Each lower link of a compact tractor is pinned to a mower between two 6.35 mm lugs whose outer faces are 114 mm apart. The pin passes through 23 mm holes in the lugs, the link's ball (22 mm bore, 35 mm wide) and a loose 52 mm spacer. The driver pushes it in by hand from one side and secures it with a 7.5 mm linch pin, which hangs on a chain of 2.5 mm wire; the links are 10 mm wide outside, and the chain's other end must stay on the hitch pin for good. Over rough tracks the ball loads the pin crosswise with 2.4 kN, at most 35 mm from the middle of the nearer lug. Mud and rain are normal. Two go on each mower, 2,000 a year.

The ball fixes the diameter at 22 mm. Between lug middles 108 mm apart, 2.4 kN at 35 mm gives 56.8 N·m, or 56,800/1,045 = 54 MPa. Plain S355 bar is ample, so the pin is turned, drilled and zinc plated, with no hardening.

A head 30 mm across and 12 mm thick stops it at one side. The shank is 184 mm long, with an 8 mm cross hole 168 mm from the head. That is well clear of the far lug, so the linch pin goes in easily; the price is nearly 50 mm of end float. The tip is tapered to find the holes.

The chain is the awkward joint, as 2.5 mm wire would burn away if welded to so heavy a head. I turn a 4.8 mm stud on the head instead. It fits the 5 mm inside the first link and is peened over to 8.4 mm.

The part in OpenSCAD (millimetres):

```openscad
// Hitch pin. Its stud is peened over the chain's first link.

$fn = 96;

PIN_D = 22;
PIN_L = 184;
PIN_HEAD = [30, 12];
PIN_HOLE = 16;
PIN_STUD = [4.8, 8.4, 2.4];  // shank, head, its height; the thin chain is riveted to the pin instead of welded
LINCH_D = 7.5;
LINK_WIRE = 2.5;
eps = 0.01;

// A round body about z from its half outline [radius, z].
module turned(outline) {
    rotate_extrude() polygon(outline);
}

module plain_hitch_pin() {
    difference() {
        turned([
            [0, -PIN_HEAD[1]],
            [PIN_HEAD[0] / 2 - 2, -PIN_HEAD[1]],
            [PIN_HEAD[0] / 2, 2 - PIN_HEAD[1]],
            [PIN_HEAD[0] / 2, 0],
            [PIN_D / 2, 0],
            [PIN_D / 2, PIN_L - 4],
            [PIN_D / 2 - 2.5, PIN_L],
            [0, PIN_L]
        ]);
        translate([0, 0, PIN_L - PIN_HOLE])
            rotate([90, 0, 0])
                cylinder(d = LINCH_D + 0.5, h = PIN_D + 2, center = true);
    }
}

module stud() {
    shank = PIN_STUD[0];
    head = PIN_STUD[1];
    height = PIN_STUD[2];
    under = -PIN_HEAD[1] - LINK_WIRE;

    turned([
        [0, under - height],
        [shank / 2, under - height],
        [head / 2, under - height / 2],
        [head / 2, under],
        [shank / 2, under],
        [shank / 2, -PIN_HEAD[1] + eps],
        [0, -PIN_HEAD[1] + eps]
    ]);
}

union() {
    plain_hitch_pin();
    stud();
}
```
